If a robot's elbow runs past its range at full speed, something has to absorb 1.7 kJ once and then be thrown away. That is this part. There are two in each robot, 400 a year plus spares.

It is fixed to the flat of a steel pin, with one M8 thread in the middle. A dog with a flat face 52 mm wide comes square onto it at a radius of 200 mm. Between them goes a push-in polyurethane cap, Ø38 with a 6 mm head, whose front must stand 42 mm from the flat. The pin and its socket are sized for 120 kN, and the dog may travel at most 25 mm after contact with the cap squeezed flat. A fitter must be able to replace the part with a hex key. Indoors, some dust.

A spring would throw the arm back, and rubber of this size can't hold the energy. A short tube that folds up takes it at nearly constant force.

The cap's 6 mm head leaves 36 mm of length, and its diameter sets Ø38. With a 3 mm wall the ring has π × 35 × 3 = 330 mm². At about 240 MPa for mild steel that gives 80 kN, with an estimated 120 kN at the first fold. Both figures are to be tested.

The wall is 32 mm long above a 4 mm floor, and folds by some 69%, or 22 mm: 80 × 22 = 1.76 kJ, just over the need.

S235 is chosen because it folds without cracking; a harder steel would also overload the pin. Small chamfers at the mouth start the first fold there. The M8 screw goes in through the open end and holds the floor. The cup is turned from bar and blackened.

The model, in FreeCAD:

```python
"""Elbow cup."""

import math
import FreeCAD as App
import Part
from FreeCAD import Vector

LEAD = 1  # chamfer round the outside of the mouth
CLEAR = {3: 3.4, 4: 4.5, 5: 5.5, 6: 6.6, 8: 9, 10: 11, 12: 13.5, 16: 17.5, 20: 24}
CUP_D = 38
CUP_WALL = 3
CUP_FLOOR = 4
CUP_LONG = {2: 54, 3: 36}


def chamfered(profile):
    """A profile (r, z) in which a third size cuts that corner off."""
    points = []
    for before, corner, after in zip(profile[-1:] + profile[:-1], profile, profile[1:] + profile[:1]):
        if len(corner) == 2:
            points.append(corner)
            continue
        for other in (before, after):
            share = corner[2] / math.hypot(other[0] - corner[0], other[1] - corner[1])
            points.append((corner[0] + (other[0] - corner[0]) * share, corner[1] + (other[1] - corner[1]) * share))
    return points


def turned(profile):
    """Revolves a profile (r, z) about Z; a third size chamfers that corner."""
    points = [Vector(r, 0, z) for r, z in chamfered(profile)]
    face = Part.Face(Part.makePolygon(points + points[:1]))
    return face.revolve(Vector(0, 0, 0), Vector(0, 0, 1), 360)


def cup_profile(axis):
    """The chamfers at its mouth start the first fold."""
    outer, inner = CUP_D / 2, CUP_D / 2 - CUP_WALL
    return [(CLEAR[8] / 2, 0), (outer, 0, 0.5), (outer, CUP_LONG[axis], LEAD), (inner, CUP_LONG[axis], 0.5), (inner, CUP_FLOOR), (CLEAR[8] / 2, CUP_FLOOR)]


result = turned(cup_profile(3))
Part.show(result)
```
